Both halves of an aircraft's elevator must move as one, driven from the middle. This part connects them and is their hinge shaft. Distances are from the centreline, the same on both sides.

- Bronze bushes of 40.2 mm bore carry it at 930 and 2,360 mm.
- Ribs with 40.2 mm holes are welded on at 204, 900, 1,650 and 2,330 mm. Stiff skins tie the ribs of each half together.
- A horn is welded on at the centre. A servo pushes it with 6 kN, 130 mm from the axis.
- Travel: 30° up, 20° down.
- Open to rain.
- Six a year.

The bushes fix the outside at 40 mm. What remains is wall, length and material. I take cold-drawn S355 steel tube, because it stays strong enough where it is welded, and saw it from stock in one length of 4,800 mm. It ends 40 mm beyond the middle of the outer bushes, and no joint lies between the halves.

Each half takes 6,000 × 130/2 = 390 N m. With a 4 mm wall the shear is 390,000 × 20/148,400 = 53 MPa.

The servo also bends the tube. From bush to bush, 1,860 mm, that would be far too much for it, but the skins hold the ribs in line, so the free length is only the 408 mm between the first ribs. At most that is 6,000 × 408/4 = 612 N m, or 165 MPa. With the shear, the stress at the horn is √(165² + 3 × 53²) = 189 MPa. Aluminium 6061-T6 bears that in its hard state, but the horn's weld softens it at just that place, to a yield of about 110 MPa, so a tube of it would be overloaded by some 70%. A thicker wall is no remedy: even a solid bar would stand at 111 MPa. The steel yields at about 355 MPa even beside a weld, nearly twice the stress. The price is weight: the tube is 17 kg, where aluminium would be 6.

The horn and the eight ribs must be of steel too, to be welded to it. I ask their designers for S355 in the same shapes and thicknesses. Against the rain the tube is oiled inside and plugged after welding, painted outside except in the bushes, and greased there. The welded joint still has to pass a load test before flight.

There are no holes or steps to weaken the tube.

The part in build123d (millimetres):

```python
"""Elevator tube, of cold-drawn S355 steel. It lies along z from one end; the aircraft's centreline is at z = 2,400."""

import math
from collections import namedtuple
from functools import cache
from build123d import *

Tail = namedtuple("Tail", "name span root blend lead front half trail start ribs hinges moving_ribs")
TAILPLANE = Tail("Tailplane", 3090, (140, 270, 370), 78, (1070, 785), (635, 635), (70, 42), (715, 415), 200, (480, 985, 1700, 2415), (930, 2360), (204, 900, 1650, 2330, 3088))
TORQUE_TUBE = 40
ELEVATOR_STOCK = (TORQUE_TUBE, 4, 2 * (TAILPLANE.hinges[-1] + 40))  # diameter, wall and length


def sin(degrees):
    return math.sin(math.radians(degrees))


def cos(degrees):
    return math.cos(math.radians(degrees))


def pierced(blank, holes=(), windows=()):
    """A sketch less round holes (u, v, diameter) and other windows."""
    with BuildSketch() as sketch:
        add(blank)
        if cuts := [*windows, *(disc(diameter, (u, v)) for u, v, diameter in holes)]:
            add(cuts, mode=Mode.SUBTRACT)
    return sketch.sketch


@cache
def disc(diameter, at=(0, 0), other=None):
    with BuildSketch() as sketch:
        with Locations(at):
            Ellipse(diameter / 2, other / 2) if other else Circle(diameter / 2)
    return sketch.sketch


def tube(diameter, wall, length, mitres=(0, 0)):
    """A tube along z from 0, its ends mitred about y."""
    with BuildPart() as piece:
        extrude(Plane.XY.offset(-diameter) * pierced(disc(diameter), [(0, 0, diameter - 2 * wall)]), amount=length + 2 * diameter)
        for z, mitre, way in zip((0, length), mitres, (1, -1)):
            split(bisect_by=Plane((0, 0, z), z_dir=Vector(-sin(mitre), 0, cos(mitre)) * way))
    return piece.part


result = tube(*ELEVATOR_STOCK)
```
